In a hard landing the front legs of our cargo drone try to spread. Please tie them together.

The legs are 32 mm tubes that lean outward by 13.5°. At the height of the tie their centre lines are 178.4 mm either side of the aircraft's middle. Split clamps already sit on the legs. Each has a level socket for a 25 mm round member, reaching 56 mm inboard from the leg's centre line, and an M5 bolt crosses it fore and aft, 134.4 mm from the aircraft's middle. Count on 400 N, pull or push. Mud, wet grass and stones are normal. We need 2,000 a year.

A straight pull between two round sockets asks for a straight tube. I take 25 mm tube in 6061-T6 with a 1.5 mm wall, saw it to 317 mm and cross-drill it twice in a jig. It weighs about 95 g.

The length leaves each end 20 mm from the leg's centre line, so on its axis it stops about 3.5 mm short of the leg's surface. Because the leg leans, only half a millimetre of that is left at the brace's upper edge, which still allows a square cut. Inside each clamp sit 36 mm.

The 5.5 mm holes lie 24 mm from the ends, in line with the clamp bolts. Beside them 94 mm² remain, and 400 N gives 4 MPa. If the clamp's grip did nothing, the bolt would press on the walls with 400/(2 × 1.5 × 5) = 27 MPa. So the wall is set by dents and handling, not by strength. Powder coat keeps the mud off.

CAD program (build123d, mm):

```python
"""Cross brace, about its middle: x across the aircraft, y up, z ahead. The leg's place is worked out in the aircraft's axes, with z up."""

from collections import namedtuple
from build123d import *

CUT = Mode.SUBTRACT
UP = (Align.CENTER, Align.CENTER, Align.MIN)
X, Y, Z = Vector(1, 0, 0), Vector(0, 1, 0), Vector(0, 0, 1)
CLEAR = {2.9: 3.2, 3: 3.4, 3.5: 3.9, 4: 4.5, 4.2: 4.6, 5: 5.5, 6: 6.6, 8: 9}
BEAM_BOTTOM = 683
LEG_WALL = 1.5
LEG_LEAN = 13.5
LEG_TOE = 1.5
LEG_X, LEG_Y, LEG_SPAN = 136, 9, 542
BRACE_D = 25
BRACE_AT = 212
BRACE_BOLT_X = 44
BRACE_GAP = 20
Bore = namedtuple("Bore", "at along d depth tap thread ream sink", defaults=(0, 0, False, 0))


def plain(at, along, d, depth, ream=False, sink=0):
    return Bore(Vector(at), Vector(along), d, depth, ream=ream, sink=sink)


def drill(bores):
    """Cuts the holes of a table from the piece in hand."""
    for d, depth in sorted({(b.d, b.depth) for b in bores} | {(b.tap, b.thread) for b in bores if b.tap}):
        with Locations(*[Plane(b.at, z_dir=b.along) for b in bores if (d, depth) in ((b.d, b.depth), (b.tap, b.thread))]):
            Cylinder(d / 2, depth, align=UP, mode=CUT)
    for b in (b for b in bores if b.sink):
        with Locations(Plane(b.at, z_dir=b.along)):
            Cone(b.sink / 2, b.d / 2, (b.sink - b.d) / 2, align=UP, mode=CUT)


def across(x, y=0, z=0):
    """The plane that looks along +x, with y and z as its axes."""
    return Plane((x, y, z), x_dir=Y, z_dir=X)


def hoop_place(side):
    return Pos(side * LEG_X, LEG_Y, BEAM_BOTTOM) * Rot(0, 0, -side * LEG_TOE) * Rot(0, -side * LEG_LEAN, 0) * Location(across(0))


BRACE_NODE = (hoop_place(1) * Pos(-LEG_SPAN / 2, -BRACE_AT)).position
BRACE_HOLES = [plain((side * (BRACE_NODE.X - BRACE_BOLT_X), 0, BRACE_D / 2), -Z, CLEAR[5], BRACE_D) for side in (-1, 1)]

with BuildPart() as brace:
    with BuildSketch(Plane.YZ):
        Circle(BRACE_D / 2)
        Circle(BRACE_D / 2 - LEG_WALL, mode=CUT)
    extrude(amount=BRACE_NODE.X - BRACE_GAP, both=True)
    drill(BRACE_HOLES)

result = brace.part
```
